- Guides cooling air inside a motor-driven vacuum pump. Air enters through vents in the motor's adaptor plate, 69 to 79 mm from the shaft axis, and must reach the middle of a radial fan; about 13 L/s is expected.
- Place: clamped in the joint between the adaptor and the pump's block. Datum is the shaft axis (x, y up) and the adaptor's joint face.
- Fan: 150 mm across, blades beginning 3 mm behind the datum face. Its cup, 61 mm across, turns in the opening at 1,440 rpm.
- Joint screws: M8 at (±72.5, −79), (72.5, 104) and (−16, 104).
- Dowels through the joint: 6 mm at (26, 104) and (−58, −83).
- Block's face: x ±84, y −90 to 116. Side covers close round it, with an inner radius of 10 mm at the top corners.
- Dry indoor air, 15 to 35 °C. 2,400 a year.

The vents lie opposite the fan's outer edge, where air is thrown out. Without a wall between them, the fan would blow straight back through the vents. A flat sheet in the joint is enough, so I laser-cut it from 1 mm galvanised steel, which needs no paint indoors.

The eye is 104 mm across. Its edge lies 17 mm inside the vents' inner circle, and the sheet covers the outer 22 mm of the blades. Round the 61 mm cup it leaves π/4 × (104² − 61²) ≈ 5,600 mm², so 13 L/s passes at only 2.3 m/s.

At 1 mm thick the sheet stands 2 mm clear of the blades. It fills nearly the whole joint face, so the adaptor stays parallel to the block.

The outline stops 0.5 mm inside the block's edges, with 10 mm corners, so the side covers close over it. Screw holes are 9 mm. Dowel holes are 6.6 mm, because the dowels locate the adaptor and not this sheet.

The model, in build123d:

```python
"""Fan shroud."""

from build123d import *

CUT = Mode.SUBTRACT
SIDES = (1, -1)


def pairs(*places):
    """Each place and its mirror image across the pump's middle."""
    return [(s * x, *rest) for x, *rest in places for s in SIDES]


HALF_WIDTH = 85
BASE = -90
TOP = 117
CORNER_R = 11
COVER_T = 1
COVER_R = CORNER_R - COVER_T
CORNER_SCREWS = [*pairs((72.5, -79)), (72.5, 104)]
ADAPTOR_DOWELS = [(26, 104), (-58, -83)]
ADAPTOR_SCREWS = [*CORNER_SCREWS, (-16, 104)]  # the fourth stands clear of the motor's mains inlet
SHROUD_T = 1
SHROUD_EYE = 104
BLOCK_X = HALF_WIDTH - COVER_T
BLOCK_TOP = TOP - COVER_T

with BuildPart() as part:
    with BuildSketch():
        with Locations((0, (BLOCK_TOP + BASE) / 2)):
            RectangleRounded(2 * BLOCK_X - 1, BLOCK_TOP - BASE - 1, COVER_R)
        for places, d in (([(0, 0)], SHROUD_EYE), (ADAPTOR_SCREWS, 9), (ADAPTOR_DOWELS, 6.6)):
            with Locations(*places):
                Circle(d / 2, mode=CUT)
    extrude(amount=SHROUD_T)

result = part.part
```
